Moving half of a 50 Hz contactor magnet. Datum: magnet axis at the plane of the armature's own pole faces; z up, distances forward, mm.

- Fixed core: stack 14 thick; centre pole 12 wide on the axis, outer poles from z ±15.5 to ±22.5. Stroke 5. Its centre pole stands 0.15 behind its outer ones.
- Coil: takes the centre leg in an opening 14.8 x 12.8, whose mouth lies at 3 with the magnet open; its flanges reach z ±15.
- Carrier: plate at 20.4, cheeks 14.4 apart. A 2.5 mm cross pin at 17.4, tight in the armature, joins the two.
- Return spring round the centre leg, 20.2 inside.
- Chamber: 47.4 high.
- Peak flux 0.218 mWb in the centre leg, half in each outer leg.
- Load: 17 N of spring force when closed, and the closing blow, one million times.
- 40 °C, unsealed.
- 300,000 a year.

Alternating flux would heat a solid block, so the armature is a stack of 0.5 mm electrical steel sheets, 14 mm thick, stamped to one E-shaped outline.

The legs match the fixed poles: 12 mm in the centre, 7 mm outside. Centre leg and 6 mm yoke both work at 0.218 mWb / (12 x 14 mm²) = 1.3 T, since the yoke carries half the flux in half the width. Five 2 mm rivets hold the sheets. Beside a 2.1 mm rivet hole the outer leg has 4.9 x 14 mm² left and reaches 1.6 T, which is the limit I accept.

The centre leg's diagonal is 18.4 mm, so it clears the 20.2 mm spring. The pin hole lies in the middle of the yoke.

The poles are ground after riveting, with 0.15 mm of stock, all three in one plane. The gap at the centre is already in the fixed core.

CAD program (build123d, mm):

```python
"""Armature. Here y runs to the rear, and the pole faces, the brief's datum, lie at y = 39; z is up from the magnet's axis."""

from build123d import *

SIDES, CUT = (1, -1), Mode.SUBTRACT
STROKE = 5
PLATE_BACK = 18.6
PIN_D = 2.5
STACK = 14
E_HALF = 22.5
YOKE = 6
CENTRE_LEG = 12
OUTER_LEG = 7
POLE_Y = 44
YOKE_BACK, PIN_Y, RIVET_D, RIVET_Z = PLATE_BACK + YOKE, PLATE_BACK + YOKE / 2, 2, E_HALF - OUTER_LEG / 2
ARMATURE_RIVETS = [*((y, s * RIVET_Z) for y in (PIN_Y, POLE_Y - STROKE - 4) for s in SIDES), (YOKE_BACK + 4, 0)]


def placed(outline, su=1, sv=1, du=0):
    """An outline flipped by su and sv, and shifted by du."""
    return [(du + su * u, sv * v, *r) for u, v, *r in outline]


def section(axis, at):
    return {"X": Plane.YZ.offset(at), "Y": Plane.XZ.offset(-at), "Z": Plane.XY.offset(at)}[axis]


def draw_out(sketch, axis, start, end, mode, taper):
    way = Vector(*[(axis == a) * (end - start) for a in "XYZ"]).normalized()
    with BuildPart(mode=Mode.PRIVATE) as feature:
        extrude(sketch.sketch, amount=abs(end - start), dir=way)
        if taper:
            draft([f for f in feature.faces() if abs(f.normal_at().dot(way)) < 0.5], Plane(section(axis, start).origin, z_dir=way), taper)
    add(feature.part, mode=mode)


def prism(axis, outline, start, end, mode=Mode.ADD, taper=0):
    """Sketches an outline at start and extrudes it along the axis to end, narrowing by taper."""
    with BuildSketch(section(axis, start)) as sketch:
        Polygon(*[p[:2] for p in outline], align=None)
        for u, v, r in (p for p in outline if p[2:] and p[2]):
            fillet(sketch.vertices().sort_by_distance((u, v))[0], r)
    draw_out(sketch, axis, start, end, mode, taper)


def rod(axis, centre, d, start, end, mode=Mode.ADD, taper=0):
    with BuildSketch(section(axis, start)) as sketch:
        with Locations(centre):
            Circle(d / 2)
    draw_out(sketch, axis, start, end, mode, taper)


def e_stack(back, pole, centre, rivets):
    """A riveted E of laminations: its yoke's back lies at y = back, its outer and centre pole faces at y = pole and centre."""
    root = back + (YOKE if pole > back else -YOKE)
    half = [(back, E_HALF, 1), (pole, E_HALF), (pole, E_HALF - OUTER_LEG), (root, E_HALF - OUTER_LEG), (root, CENTRE_LEG / 2), (centre, CENTRE_LEG / 2)]
    prism("X", half + placed(half, 1, -1)[::-1], -STACK / 2, STACK / 2)
    for place in rivets:
        rod("X", place, RIVET_D + 0.1, -STACK, STACK, CUT)


stock = 0

with BuildPart() as part:
    e_stack(PLATE_BACK, POLE_Y - STROKE + stock, POLE_Y - STROKE + stock, ARMATURE_RIVETS)
    rod("X", (PIN_Y, 0), PIN_D, -STACK, STACK, CUT)

result = part.part
```
